Three of these lie across the floor of a small tracked vehicle's steel hull, keep its two side walls square and carry the tray with the battery and electrics; 180 are needed a year. Each fits between wall faces 478 mm apart, rests on a 2.5 mm floor sheet and gives the tray a flat seat no more than 35 mm above it, with M6 screws coming into the outer two from above at 104 mm either side of the middle and reaching 14 mm below the tray. The tray's load is 17 kg, which at 3 g puts 500 N on one member, and the hull is closed but may collect some water.

The member has to be stiff, low and weldable to floor and walls. Square S235 tube, 25 × 25 × 3 mm, does this with one saw cut at each end, 478 mm apart.

With all 500 N at mid-span and no help from the floor, the moment is 500 × 478 / 4 = 60 N m. With the tube's rounded corners, 4 mm outside and 1 mm inside, the section modulus is 1590 mm³, so the stress is 38 MPa.

Three millimetres of wall is too thin for a useful M6 thread, so the top wall takes blind rivet nuts in 9 mm holes, 104 mm from the middle. A small 90 degree countersink to 10 mm lets their reduced heads sit flush, and the tray lies flat. The 19 mm hollow leaves room for the nuts and the screw ends. All three members have the holes, though the tray is screwed only to the outer two, so the shop makes one piece.

CAD program (build123d, mm):

```python
"""Cross member. The origin is at the tube's centre, 12.5 mm above the floor sheet; x runs from wall to wall and z points up."""

from build123d import *

tub_x = 245
wall_t = 6
member, member_wall, member_y = 25, 3, (470, 780, 1050)
inner_x = tub_x - wall_t
rivet_nut_d = 9
tray_screws = [(s * 104, y) for y in (member_y[0], member_y[2]) for s in (1, -1)]

with BuildPart() as part:
    with BuildSketch(Plane.YZ):
        RectangleRounded(member, member, member_wall + 1)
        RectangleRounded(member - 2 * member_wall, member - 2 * member_wall, 1, mode=Mode.SUBTRACT)
    extrude(amount=inner_x, both=True)
    with Locations(*((x, 0, member / 2) for x, _ in tray_screws[:2])):
        CounterSinkHole(rivet_nut_d / 2, rivet_nut_d / 2 + 0.5, member / 2, 90)

result = part.part
```
